- Covers the bolt heads and grease plug in a robot arm's shoulder hub against spatter and dust.
- The pocket is 128 mm across. Its rim is a flat seat of 154 mm, sunk 3 mm into the hub, with four M4 threads on a 140 mm circle.
- Bolt heads end 11 mm below the seat.
- No load but a knock. It comes off for each greasing.
- The arm is painted aluminium and moves with the cap.
- 3,000 a year.

Nothing presses on this cap and nothing reaches up to it, so a flat disc will do; a formed or cast lid would add a tool and gain nothing. I cut it by laser from 2 mm aluminium 5052, which is light on a moving arm and doesn't set up corrosion against the aluminium hub.

At 152 mm across it has 1 mm of play in its seat and overlaps the pocket by 12 mm all round. Being 2 mm thick in a 3 mm recess, its edge stays below the hub's surface, where nothing catches it.

Four 4.5 mm holes take the screws, with nearly 4 mm of metal outside them. It is tumbled to take the burr off, then powder coated.

CAD program (build123d, mm):

```python
"""Hub cap."""

import math
from collections import namedtuple
from build123d import *

STOCK = 3
LEAD = 0.6
PITCH = {3: 0.5, 4: 0.7, 5: 0.8, 6: 1, 8: 1.25, 10: 1.5, 12: 1.75, 16: 2}
TAP_DRILL = {3: 2.5, 4: 3.3, 5: 4.2, 6: 5, 8: 6.8, 10: 8.5, 12: 10.2, 16: 14}
CLEAR = {3: 3.4, 4: 4.5, 5: 5.5, 6: 6.6, 8: 9, 10: 11, 16: 18}
POINT = math.tan(math.radians(20)) / 2  # a 140 degree drill point, in diameters
WAY = {"+X": Vector(1, 0, 0), "-X": Vector(-1, 0, 0), "+Y": Vector(0, 1, 0), "-Y": Vector(0, -1, 0), "+Z": Vector(0, 0, 1), "-Z": Vector(0, 0, -1)}
Flat = namedtuple("Flat", "name up level outline height", defaults=(2 * STOCK,))
Bore = namedtuple("Bore", "name up level at d depth fit cord", defaults=(False, 0))
Spot = namedtuple("Spot", "name up level points d height", defaults=(2 * STOCK,))
Ream = namedtuple("Ream", "name up level points d depth")
Groove = namedtuple("Groove", "name up level outline width depth")
Tap = namedtuple("Tap", "name up level points d depth fine", defaults=(0,))
Plate = namedtuple("Plate", "t outline holes windows", defaults=((), ()))


def polar(r, angle, at=(0, 0)):
    return at[0] + r * math.cos(math.radians(angle)), at[1] + r * math.sin(math.radians(angle))


def ring(d, count, first=0, at=(0, 0)):
    return [polar(d / 2, first + 360 * k / count, at) for k in range(count)]


def sized(points, d):
    return [(*p, d) for p in points]


def disc(d, at=(0, 0)):
    return [(*at, d / 2)]


def cornered(*corners):
    """The outline through corners (u, v) or (u, v, fillet radius)."""
    if sum(a[0] * b[1] - a[1] * b[0] for a, b in zip(corners, corners[1:] + corners[:1])) < 0:
        corners = corners[::-1]
    points, out = [complex(*c[:2]) for c in corners], []
    for k, p in enumerate(points):
        a, b = p - points[k - 1], points[(k + 1) % len(points)] - p
        a, b = a / abs(a), b / abs(b)
        r = math.copysign(corners[k][2] if len(corners[k]) > 2 else 0, (b / a).imag)
        centre = p + 1j * r * (a + b) / (1 + (b / a).real)
        out.append((centre.real, centre.imag, r))
    return out


def grown(outline, by):
    return [(u, v, r + by) for u, v, r in outline]


def arcs(outline, inset=0):
    """(start, middle, end, centre, turn) of each corner, as complex numbers; turn is 1, -1, or 0 where it is sharp."""
    centres = [complex(*c[:2]) for c in outline]
    if len(outline) == 1:
        c, r = centres[0], outline[0][2] - inset
        return [(c + r, c - r, c + r, c, 1)]
    normals, out = [], []
    for k, c in enumerate(centres):
        step = c - centres[k - 1]
        lean = (outline[k - 1][2] - outline[k][2]) / abs(step)
        normals.append(step / abs(step) * complex(lean, -math.sqrt(max(1 - lean * lean, 0))))
    for c, (_, _, radius), a, b in zip(centres, outline, normals, normals[1:] + normals[:1]):
        turn, r = math.copysign(1, radius or (b / a).imag), radius - inset
        if r * turn < 1e-6:
            p = c + r * (a + b) / max(1 + (b / a).real, 1e-6)
            out.append((p, p, p, p, 0))
        else:
            swept = turn * math.degrees(math.atan2((b / a).imag, (b / a).real)) % 360
            out.append((c + r * a, c + r * a * complex(*polar(1, turn * swept / 2)), c + r * b, c, turn))
    return out


def xyz(axis, level, u, v):
    return Vector({"X": (level, u, v), "Y": (u, level, v), "Z": (u, v, level)}[axis[-1]])


def sketch(outline, axis="Z", level=0, inset=0):
    """The outline as a face square to an axis."""
    at = lambda p: xyz(axis, level, p.real, p.imag)
    if len(outline) == 1:
        return Face(Wire.make_circle(outline[0][2] - inset, Plane(xyz(axis, level, *outline[0][:2]), z_dir=WAY["+" + axis[-1]])))
    corners, edges = arcs(outline, inset), []
    for (start, middle, end, _, turn), following in zip(corners, corners[1:] + corners[:1]):
        if turn:
            edges.append(Edge.make_three_point_arc(at(start), at(middle), at(end)))
        if abs(following[0] - end) > 1e-5:
            edges.append(Edge.make_line(at(end), at(following[0])))
    return Face(Wire(edges))


def prism(outline, axis, start, end, draft=0, edge=0, inset=0):
    """The outline extruded along an axis, with draft toward its end and a radius on the end's edges."""
    with BuildPart() as p:
        if draft:
            loft([sketch(outline, axis, start, inset), sketch(outline, axis, end, inset + abs(end - start) * math.tan(math.radians(draft)))], ruled=True)
        else:
            extrude(sketch(outline, axis, start, inset), end - start, WAY["+" + axis[-1]])
        if edge:
            fillet([e for e in p.edges() if all(abs((e @ t).dot(WAY["+" + axis[-1]]) - end) < 1e-4 for t in (0, 0.5))], edge)
    return p.part


def pocket(*args, **sizes):
    add(prism(*args, **sizes), mode=Mode.SUBTRACT)


def spun(profile, axis="Z", at=(0, 0)):
    """Corners (radius, place along the axis[, fillet]) revolved about an axis through at."""
    plane = Plane(xyz(axis, 0, *at), x_dir=WAY["-Z" if axis != "Z" else "+X"], z_dir=WAY["+" + axis])
    with BuildPart() as p:
        revolve(plane * sketch(cornered(*profile), "Y"), Axis(plane.origin, plane.z_dir))
    return p.part


def seat(up, level, at=(0, 0), turn=0):
    """The place of a piece that stands on a face: its z looks the way of the face, its x lies at an angle from the face's first axis."""
    return Plane(xyz(up, level, *at), x_dir=xyz(up, 0, *polar(1, turn)), z_dir=WAY[up]).location


def pitch(cut):
    return cut.fine or PITCH[cut.d]


def tap_drill(cut):
    return cut.d - cut.fine if cut.fine else TAP_DRILL[cut.d]


def ream_drill(cut):
    return round(cut.d - (0.2 if cut.d < 13 else 0.5), 1)


def drilled_depth(cut):
    return cut.depth + (2 * pitch(cut) if isinstance(cut, Tap) else 1.5 if isinstance(cut, Ream) else 0)


def cutter(cut):
    """What one machined feature takes away."""
    if isinstance(cut, Flat):
        return [prism(cut.outline, cut.up, cut.level, cut.level + cut.height * int(cut.up[0] + "1"))]
    if isinstance(cut, Groove):
        outer, inner = (prism(grown(cut.outline, side * cut.width / 2), cut.up, cut.level, cut.level - cut.depth * int(cut.up[0] + "1")) for side in (1, -1))
        return [outer - inner]
    r = cut.d / 2
    if isinstance(cut, Bore):
        mouth = [(r + LEAD + 0.5, 0.5), (r, -LEAD)] if cut.fit else [(r, 0.5)]
        return [seat(cut.up, cut.level, cut.at) * spun([(0, 0.5), *mouth, (r, -cut.depth), (0, -cut.depth)])]
    if isinstance(cut, Spot):
        profile = [(0, cut.height), (r, cut.height), (r, 0), (0, 0)]
    else:
        core = tap_drill(cut) / 2 if isinstance(cut, Tap) else ream_drill(cut) / 2 if isinstance(cut, Ream) else r
        sink = getattr(cut, "sink", None)
        mouth = [(sink[0] / 2, 1), (sink[0] / 2, -sink[1]), (r, -sink[1])] if sink else [(r, 1)]
        step = [(r, -cut.depth), (core, -cut.depth)] if core < r else []
        profile = [(0, 1), *mouth, *step, (core, -drilled_depth(cut)), (0, -drilled_depth(cut) - 2 * core * POINT)]
    tool = spun(profile)
    return [seat(cut.up, cut.level, p) * tool for p in cut.points]


def machine(cuts):
    for cut in cuts:
        add(cutter(cut), mode=Mode.SUBTRACT, clean=False)


def pierce(holes, axis, start, end):
    if holes:
        add([prism(disc(d, (u, v)), axis, start, end) for u, v, d in holes], mode=Mode.SUBTRACT)


def plate(piece):
    extrude(sketch(piece.outline), piece.t, (0, 0, 1))
    pierce(piece.holes, "Z", 0, piece.t)
    for window in piece.windows:
        pocket(window, "Z", 0, piece.t)


HUB_CAP_SCREWS = ring(140, 4, 45)
HUB_CAP = Plate(2, disc(152), sized(HUB_CAP_SCREWS, CLEAR[4]))
piece = HUB_CAP
cuts = ()

with BuildPart() as p:
    plate(piece)
    machine(cuts)

result = p.part
```
